In an outrunner motor for a drone, this part joins shaft, magnet ring and propeller, and turns at up to 6400 rpm with 0.62 N m at the peak. Heights count from the motor's foot. The shaft is 3.99 mm, ends at 39.5 and has a 5 mm long flat centred at 32.3. The steel ring around the magnets is 47 mm outside and 44.6 inside, and its top is at 28.

The windings reach 25.5 and must be cooled by air through this part. A 6 mm wave washer on the upper bearing needs a face at 24. The propeller seats at 35, with a 4 mm pilot and two M3 screws 12 mm apart. Make 1600 a year.

Everything here must run true to the shaft, so the bell is turned from 6061 bar, and milled only for its windows and threads.

The bore is 3.97 mm, a 0.02 mm press on the shaft over 11 mm of length. A grub screw on the shaft's flat is the second lock. Below, a 6 mm boss reaches down to the wave washer, while the web stays 0.5 mm above the windings. A 2 mm high spigot of 44.56 mm centres the steel ring and leaves a thin glue line.

Six windows between radii 10.5 and 20.5 mm let the air out. The spokes between them are 4 mm wide: at peak torque each carries 0.62 / (6 x 0.0205) = 5 N, about 5 MPa in bending. The hub is 18 mm across, enough for the two propeller threads, which run right through and so have 9 mm of metal.

The part in build123d (millimetres):

```python
"""Motor bell."""

from build123d import *

M3 = 3
LEAD_IN = 0.5
BASE_TOP = 23.5
STATOR_D = 41
AIR_GAP = 0.3
MAGNET_T = 1.5
GLUE_LINE = 0.04
CAN_D = 47
CAN_TOP = 28
CAN_BORE = STATOR_D + 2 * (AIR_GAP + MAGNET_T)
BELL_Z, BELL_RIM, BELL_CROWN, BELL_HUB_D, BELL_BOSS_D, PROP_Z = 26, 29.2, 30.2, 18, 6, 35
BELL_WINDOWS = (6, 10.5, 20.5, 4)
WINDOW_CORNER = 2.1
SHAFT_D = 4
SHAFT_PLAY, SHAFT_PRESS = 0.01, 0.02  # it slides in the bearings and is pressed into the bell, where the grub screw is a second lock
WAVE_T = 0.5
GRUB_Z = 32.3
PROP_SCREW_X = 6
UP, DOWN = (0, 0, 1), (0, 0, -1)


def hollow(at, along, section):
    """A round hole of (radius, depth) corners."""
    plane = Plane(at, z_dir=along)
    points = [(0, section[0][1]), *section] + ([(0, section[-1][1])] if section[-1][0] else [])
    face = Face(Wire.make_polygon([plane.from_local_coords((r, 0, depth)) for r, depth in points]))
    revolve(face, Axis(at, along), mode=Mode.SUBTRACT)


def drilled(at, along, d, depth):
    hollow(at, along, [(d / 2, 0), (d / 2, depth)])


def seat(at, along, d, depth, lead=LEAD_IN):
    """A flat-bottomed or through bore with a lead-in."""
    hollow(at, along, [(d / 2 + lead, 0), (d / 2, lead), (d / 2, depth)])


def half_section(points):
    """The face that a round piece is revolved from: (radius, z) corners."""
    with BuildSketch(Plane.XZ) as sketch:
        Polygon(*points, align=None)
    return sketch.sketch


def windows(count, inner, outer, spoke):
    """Cooling windows between spokes; one window lies on +x."""
    with BuildSketch() as sketch:
        Circle(outer)
        Circle(inner, mode=Mode.SUBTRACT)
        with PolarLocations(outer, count, 180 / count):
            Rectangle(2 * outer, spoke, mode=Mode.SUBTRACT)
        fillet(sketch.vertices(), WINDOW_CORNER)
    return sketch.sketch


SPIGOT_R = (CAN_BORE - GLUE_LINE) / 2
BELL_FOOT, BELL_BORE = BASE_TOP + WAVE_T, SHAFT_D - SHAFT_PLAY - SHAFT_PRESS
BELL_UNDERSIDE = [(BELL_BOSS_D / 2, BELL_FOOT), (BELL_BOSS_D / 2, BELL_Z), (SPIGOT_R - 0.3, BELL_Z), (SPIGOT_R, BELL_Z + 0.3), (SPIGOT_R, CAN_TOP), (CAN_D / 2, CAN_TOP)]
BELL_TOPSIDE = [(CAN_D / 2, BELL_RIM - LEAD_IN), (CAN_D / 2 - LEAD_IN, BELL_RIM), (BELL_HUB_D / 2, BELL_CROWN), (BELL_HUB_D / 2, PROP_Z - 0.3), (BELL_HUB_D / 2 - 0.3, PROP_Z)]
PROP_SCREWS = [(side * PROP_SCREW_X, 0) for side in (1, -1)]

with BuildPart() as bell:
    revolve(half_section([(0, BELL_FOOT), *BELL_UNDERSIDE, *BELL_TOPSIDE, (0, PROP_Z)]), Axis.Z)
    seat((0, 0, BELL_FOOT), UP, BELL_BORE, PROP_Z, 0.3)
    extrude(windows(*BELL_WINDOWS), PROP_Z, mode=Mode.SUBTRACT)
    for x, y in PROP_SCREWS:
        drilled((x, y, PROP_Z), DOWN, M3, PROP_Z - BELL_Z)
    drilled((0, 0, GRUB_Z), (0, 1, 0), M3, BELL_HUB_D / 2)

result = bell.part
```
